- A left and a right one hold a tilting camera between them on a racing quadcopter; 4,000 a year.
- Datum: deck top y = 0, camera pivot x = 0, x forward.
- Deck: 2 mm thick, with a 24.05 mm edge notch about x = 0 and a 10 mm tab in its middle. The edge beside the notch bears to x = ±16.
- Roof: 1.5 mm thick, centred at (-10.6, 29), rising forward at 28.5 degrees. Its 2 mm wide tabs are 14 mm either side of centre and bring 25 N each in a crash.
- Three 5 mm spacers with M3 screws join the pair; their places are free.
- Camera: 3 mm pivot hole at (0, 14.8). The case, 26 mm high and reaching 6 mm behind the pivot, sweeps a 14.3 mm radius. The lens, 15 mm across and 20 mm long, tilts 10 to 40 degrees and needs guarding.
- A 16 mm strap passes under the roof.
- Aerial socket: 6.35 mm thread.
- Room: x ±29, y -7 to 47.

Nothing in the job is handed, so one flat plate with plain through holes serves both sides. It is routed from 2 mm woven carbon; a roof tab's 25 N bears on it at only about 6 MPa.

A 24 × 5 mm lug sits in the deck's notch, and its 2.05 mm slot takes the tab. The shoulders stand on the deck, with 1 mm radius reliefs so that they seat fully. Two round-ended mortises, 3.2 × 1.55 mm, take the roof.

The spacers at (16, 5.8) and (5.8, 35) guard the lens and let it tilt from about 4 to 45 degrees. The third, at (-18.7, 11.7), clears the swinging case by about 2 mm. In front, a 23.3 mm arc reaches past the lens.

The strap slot is 20 × 2 mm, just below the roof, and the aerial hole is 6.5 mm. That hole lies within the case's 14.3 mm radius but behind its back, which stays at least 4.9 mm from the hole's centre up to 40 degrees of tilt; the corners of an 8 mm nut need 4.6 mm. Two 3 mm holes flank the rear spacer.

The part in build123d (millimetres):

```python
"""Side plate."""

from math import cos, radians, sin, sqrt
from build123d import *

clearance_d = 3.2
strap_length, strap_w = 20, 2
play = 0.05  # a push fit: the mortises are cut to the thickness measured on each lot of deck and roof sheet
relief_r = 1  # lets a square corner seat where the cutter leaves a round one
deck_t = 2
deck_tab_w = 10
side_t = 2
cheek_y, cheek_r = 16.3, 23.3  # the round nose that guards the lens
peak_r, tail_r = 8, 3.5
back_lean = 26  # degrees from upright
lug_w, lug_h, lug_r = 24, 5, 2
top_post, front_post, rear_post = (5.8, 35), (16, 5.8), (-18.7, 11.7)
pivot, pivot_d = (0, 14.8), 3
aerial, aerial_d = (-11, 10.9), 6.5  # fits an SMA socket, 1/4-36
tie_d, tie_pitch = 3, 7.9  # one hole each side of the rear post
eave = 2  # from the roof's middle plane up to the plate's edge
side_strap_at = (0, -1.8)  # along the roof and square to it: the strap passes just under the roof
roof_mortise_length = 3.2  # the round ends meet the corners of the tab
roof_t = 1.5
roof_centre, roof_slope = (-10.6, 29), 28.5
roof_length = 30
roof_tab_w = 2
foot_x = sqrt(cheek_r**2 - cheek_y**2)
roof_tab_pitch = roof_length - roof_tab_w
deck_mortise_w = deck_t + play
deck_mortise_at = (0, -deck_mortise_w / 2)  # its top is level with the shoulders, which stand on the deck
cross_posts = [top_post, front_post, rear_post]


def polar(radius, angle, centre=(0, 0)):
    return (centre[0] + radius * cos(radians(angle)), centre[1] + radius * sin(radians(angle)))


def on_roof(along, up):
    """A point of the side plate, measured from the middle of the roof's edge."""
    return polar(up, roof_slope + 90, polar(along, roof_slope, roof_centre))


def nearest(sketch, points):
    """The corners of a sketch at the given points."""
    return [sketch.vertices().sort_by_distance((*point, 0))[0] for point in points]


eave_line = Axis((*on_roof(0, eave), 0), (*polar(1, roof_slope), 0))
tail = eave_line.intersect(Axis((-foot_x, 0, 0), (*polar(1, 90 + back_lean), 0)))
with BuildPart() as side:
    with BuildSketch() as plan:
        with BuildLine():
            cheek = CenterArc((0, cheek_y), cheek_r, 0, 90, mode=Mode.PRIVATE)
            peak = IntersectingLine(tail, eave_line.direction, cheek) @ 1
            ThreePointArc(peak, (cheek_r, cheek_y), (foot_x, 0))
            Polyline((foot_x, 0), (-foot_x, 0), tail)
        make_face()
        fillet(nearest(plan, [(peak.X, peak.Y)]), peak_r)
        fillet(nearest(plan, [(tail.X, tail.Y)]), tail_r)
        Rectangle(lug_w, lug_h, align=(Align.CENTER, Align.MAX))
        fillet(plan.vertices().group_by(Axis.Y)[0], lug_r)
        with GridLocations(lug_w + 2 * relief_r, 0, 2, 1):
            Circle(relief_r, mode=Mode.SUBTRACT)
    extrude(amount=side_t)
    with BuildSketch():  # mortises for deck and roof, and the slot for an action camera's strap
        with Locations(deck_mortise_at):
            SlotCenterToCenter(deck_tab_w, deck_mortise_w)
        with Locations(on_roof(-roof_tab_pitch / 2, 0), on_roof(roof_tab_pitch / 2, 0)):
            SlotOverall(roof_mortise_length, roof_t + play, rotation=roof_slope)
        with Locations(on_roof(*side_strap_at)):
            SlotOverall(strap_length, strap_w, rotation=roof_slope)
    extrude(amount=side_t, mode=Mode.SUBTRACT)
    with Locations(cross_posts):
        Hole(clearance_d / 2)
    with Locations(pivot):
        Hole(pivot_d / 2)
    with Locations(aerial):
        Hole(aerial_d / 2)
    with Locations([polar(way * tie_pitch, 90 + back_lean, rear_post) for way in (1, -1)]):
        Hole(tie_d / 2)

result = side.part
```
